Two lip seals keep the sea out of a thruster's shaft, and the outer one, 19 mm in diameter and 7 mm wide, needs something firm behind it. It sits in a 19 mm bore 9 mm deep. At the bottom a step leads to a 16 mm bore, chamfered to 16.4, where the inner seal lies in grease. The shaft is 6 mm and turns at 4,100 rpm. At 300 m the outer seal may press inward with 3.0 MPa over its whole face. We fit 280 a year, in grease that sea water may reach.

Without support the outer seal would rest only on a narrow step and bulge into the smaller bore. A flat ring bridges the opening. It is laser-cut from 316 sheet, which needs no turning and stands sea water.

Its outside is 18.7 mm, so it drops into the 19 mm bore and still covers the step. The hole is 7 mm and leaves 0.5 mm all round the turning shaft.

Thickness follows from bending. For a ring held at its rim, the stress is about 1.6pa²/t² = 1.6 × 3.0 × 8.2²/1.5² = 143 MPa. That is below annealed 316's yield of about 205 MPa; a 1 mm ring would reach 323 MPa. Ring and seal together take 8.5 mm of the 9 mm bore.

The part in OpenSCAD (millimetres):

```openscad
// Backup ring.

$fn = 96;

OUTER_SEAL = [19, 7];
BACKUP_D = OUTER_SEAL[0] - 0.3;
BACKUP_T = 1.5;
WEB_D = 7;

eps = 0.01;

bore = WEB_D;
outside = BACKUP_D;
length = BACKUP_T;

difference() {
    cylinder(d = outside, h = length);
    translate([0, 0, -eps])
        cylinder(d = bore, h = length + 2 * eps);
}
```
